An antenna bracket is screwed to a boat's deck, which is only 2.6 mm of formed ASA and would tear in a knock. Design what goes under the deck to spread the load: 12.5 N m on the bracket, or about 220 N of pull on one screw. The screws go into four closed M4 sleeve nuts put in from below, with barrels 6 mm across and 12 long and heads 12 across; no barrel may stand above the deck. From the antenna's axis they are 19 and 1 mm outboard, each 20 mm fore and aft. Another stiffener begins 32 mm aft and a cover frame 39 mm inboard; the deck's flat ends 28 mm outboard. It's damp inside; 150 a year.

The barrels set the thickness. A 10 mm plate plus 0.1 mm of glue and the 2.6 mm deck makes 12.7 mm, so a 12 mm barrel stops 0.7 mm below the deck's surface and the bracket clamps the deck itself.

ABS bonds to the ASA deck, and a bonded plate of 59 x 96 mm spreads the pull over some 5,500 mm². Under one nut's head there are π/4 x (12² - 6.35²) = 81 mm², so 220 N adds 2.7 MPa. Tightening to 1 N m gives about 1,250 N, or 15 MPa, which ABS stands.

The plate reaches 26 mm outboard and 33 inboard, clear of the deck's edge and the cover frame. It runs from 31 mm aft, just short of the next stiffener, to 65 mm ahead. The four holes are 6.35 mm, close on the barrels, so they line plate and deck up while the glue is wet. The corners have 6 mm radii. A router cuts it from plate.

CAD program (CadQuery, mm):

```python
"""Backing block, on the port side. The origin is on the antenna's axis, in the lower face; the upper face is glued to the deck. +x is inboard, +y the bow."""

import cadquery as cq

SIDES = (1, -1)  # ahead, aft
BACKING_T = 10
BARREL_HOLE = 6.35
DOUBLER_X = 207.5
DOUBLER_W = 59
BACKING_Y = (131, 227)
MAST_X = -211
MAST_Y = 162
FOOT_BOLT_X = (-19, -1)
FOOT_BOLT_Y = 20
FOOT_BOLTS = [(x, s * FOOT_BOLT_Y) for x in FOOT_BOLT_X for s in SIDES]

block = (
    cq.Workplane("XY", origin=(-DOUBLER_X - MAST_X, sum(BACKING_Y) / 2 - MAST_Y, 0))
    .box(DOUBLER_W, BACKING_Y[1] - BACKING_Y[0], BACKING_T, centered=(True, True, False))
    .edges("|Z")
    .fillet(6)
    .faces(">Z")
    .workplane(origin=(0, 0, 0))
    .pushPoints(FOOT_BOLTS)
    .hole(BARREL_HOLE)
)

result = block
```
